In a servo's gear train, this pinion drives the output wheel and carries the wheel that drives it. Heights are measured downward from the face of the bush above.

- It turns freely on a fixed, hardened 1.995 mm pin. The bush is 4.04 mm across and takes its end thrust.
- Another gear on the same pin lies 6.6 mm down.
- Output wheel: 32 teeth, module 0.5, 20°, profile shift −0.4, teeth thinned by 0.035 mm, centre 10.75 mm away, from 2.9 to 6.9 mm down.
- The carried wheel is 2.2 mm thick and must lie between 0.2 and 2.9 mm down. Its hole may be shaped to suit. It passes under other parts level with the bush's face and must not touch them.
- Torque: 0.71 N·m at stall, with 258 N at the output wheel's teeth.
- Greased. 20,000 a year.

The centres and the mating wheel leave 43 − 32 = 11 teeth. Eleven teeth would be undercut, so they get a shift of +0.4, which also balances the wheel's −0.4. About 3.5 mm of face is shared, and 258 / (3.5 × 0.5) × 2.7 for tooth form is about 400 MPa. That calls for 16MnCr5, case-hardened.

The teeth are hobbed from end to end, with no wheel in the hob's way. Over the top 2.2 mm their tips are ground to 5.9 mm, and these stubs carry and key the wheel. The full teeth behind them, 6.9 mm across, form its shoulder.

A nose 3.8 mm across and 0.25 mm high runs on the bush and holds the wheel clear of everything beside it. The bore is reamed to 2.02 mm, which leaves 0.025 mm on the pin before the wheel is pressed on. The length of 6.4 mm leaves 0.2 mm of end play.

CAD program (build123d, mm):

```python
"""Third pinion, drawn upside down: z = 0 is the nose's face, which runs on the bush, and +Z points down in the servo."""

import math
from collections import namedtuple
from functools import cache
from build123d import *

Gear = namedtuple("Gear", "module teeth shift thinning")
SHIFT, PRESSURE_ANGLE = 0.4, 20
THIRD_PINION = Gear(0.5, 11, SHIFT, 0.01)
THIRD_FACE = 2.2
THIRD_LENGTH = 6.4
THIRD_SEAT_D = 5.9
THRUST_D, THRUST_H = 3.8, 0.25  # the nose keeps the wheel off the parts level with the bush's face
BREAK = 0.1
BORE_SINK = 0.15
GEAR_BORE = 2.02


def polar(r, degrees):
    return (r * math.cos(math.radians(degrees)), r * math.sin(math.radians(degrees)))


def tip_d(gear):
    return gear.module * (gear.teeth + 2 + 2 * gear.shift)


def teeth(gear, tip=None, root=None):
    """An involute spur gear's outline, with a tooth on +X."""
    angle, pitch_r = math.radians(PRESSURE_ANGLE), gear.module * gear.teeth / 2
    base_r, tip_r = pitch_r * math.cos(angle), (tip or tip_d(gear)) / 2
    root_r = root / 2 if root else pitch_r - gear.module * (1.25 - gear.shift)
    thick = gear.module * (math.pi / 2 + 2 * gear.shift * math.tan(angle)) - gear.thinning

    def half(r):
        at = math.acos(min(1, base_r / r))
        return math.degrees(thick / 2 / pitch_r + math.tan(angle) - angle - math.tan(at) + at)

    foot, step, edges = max(base_r, root_r + (0 if root else 0.45 * gear.module)), 360 / gear.teeth, []
    flank = (foot, (foot + tip_r) / 2, tip_r)
    for middle in (k * step for k in range(gear.teeth)):
        edges += [Edge.make_three_point_arc(*(polar(r, middle + side * half(r)) for r in flank)) for side in (-1, 1)]
        edges.append(Edge.make_three_point_arc(*(polar(tip_r, middle + side * half(tip_r)) for side in (-1, 0, 1))))
        edges.append(Edge.make_three_point_arc(polar(foot, middle + half(foot)), polar(root_r, middle + step / 2), polar(foot, middle + step - half(foot))))
    face = Face(Wire(edges))
    return face if face.normal_at().Z > 0 else -face


def section(*points):
    """Half a turned section, (radius, z), to revolve about Z."""
    with BuildSketch(Plane.XZ, mode=Mode.PRIVATE) as outline:
        Polygon(*points, align=None)
    return outline.sketch


def pinion_profile(gear, length, seat_d, seat_l, nose=0.0):
    """A pinion's blank, (radius, z) from the seat's end: its teeth are cut down to stubs where the wheel sits, and a thrust nose may stand before them."""
    seat, tip = seat_d / 2, tip_d(gear) / 2
    thrust = [(THRUST_D / 2, 0), (THRUST_D / 2, nose)] if nose else []
    return [*thrust, (seat - 0.15, nose), (seat, nose + 0.15), (seat, nose + seat_l), (tip, nose + seat_l), (tip, length - BREAK), (tip - BREAK, length)]


def pinion(gear, bore, length, seat_d, seat_l, nose=0.0):
    with BuildPart() as part:
        revolve(section((bore / 2, BORE_SINK), (bore / 2 + BORE_SINK, 0), *pinion_profile(gear, length, seat_d, seat_l, nose), (bore / 2, length)), Axis.Z)
        extrude(teeth(gear, tip=tip_d(gear) + 0.02), length, mode=Mode.INTERSECT)
    return part.part


@cache
def make_third_pinion():
    return pinion(THIRD_PINION, GEAR_BORE, THIRD_LENGTH, THIRD_SEAT_D, THIRD_FACE, THRUST_H)


result = make_third_pinion()
```
